- Seals the faces of a self-sealing helium coupling when its two halves are screwed together.
- It lives in a groove in one half's face: 17 mm inside, 22 outside, 1.6 deep. It must stay there when the coupling is open.
- The other half closes on it with a flat steel ring, 13.2 to 20.4 mm across, until metal meets metal.
- Helium with traces of compressor oil, up to 21 bar in service and 27.5 bar on test, from inside. Room temperature is 10 to 38 °C.
- It is coupled and uncoupled every few years.
- Three in each machine, 4,500 a year.

The halves stop metal to metal, so groove and thickness alone set the squeeze. A ring 2 mm thick in a groove of 1.6 is pressed by 0.4, a fifth, however hard the nut is tightened.

The outside is 22.4, which is 0.4 over the groove, so that the rim grips and the ring stays in when the coupling is open. A steel-rule die cuts rubber this thick to about ±0.25, so the smallest ring is 22.15 and still grips. With only a touch over the groove, say 22.06, a ring may come out at 21.81, which is 0.19 smaller than the groove, and drop out. Gas pressure pushes it outward too, against the groove's outer wall. The inside is cut at 19.2 and closes to about 18.8 when the ring is pressed into the groove, which leaves free room toward the middle: the rubber fills about 85% of the groove and can spread when squeezed. The steel ring presses it fully over the band from 18.8 to 20.4.

Fluororubber stands the oil. The section is a plain rectangle, so the gasket is cut from sheet on a steel-rule die, with no mould to pay for.

CAD program (CadQuery, mm):

```python
"""Coupling gasket. Its rim holds it in the groove; the mating half squeezes it by a fifth."""

import cadquery as cq

GASKET_T = 2
GASKET_GROOVE = (8.5, 11, 1.6)

outside = 2 * GASKET_GROOVE[1] + 0.4  # die-cut to about 0.25 either way, it still grips
inside = 2 * GASKET_GROOVE[0] + 2.2  # before the groove closes the ring
length = GASKET_T

result = cq.Workplane("XY").circle(outside / 2).circle(inside / 2).extrude(length)
```
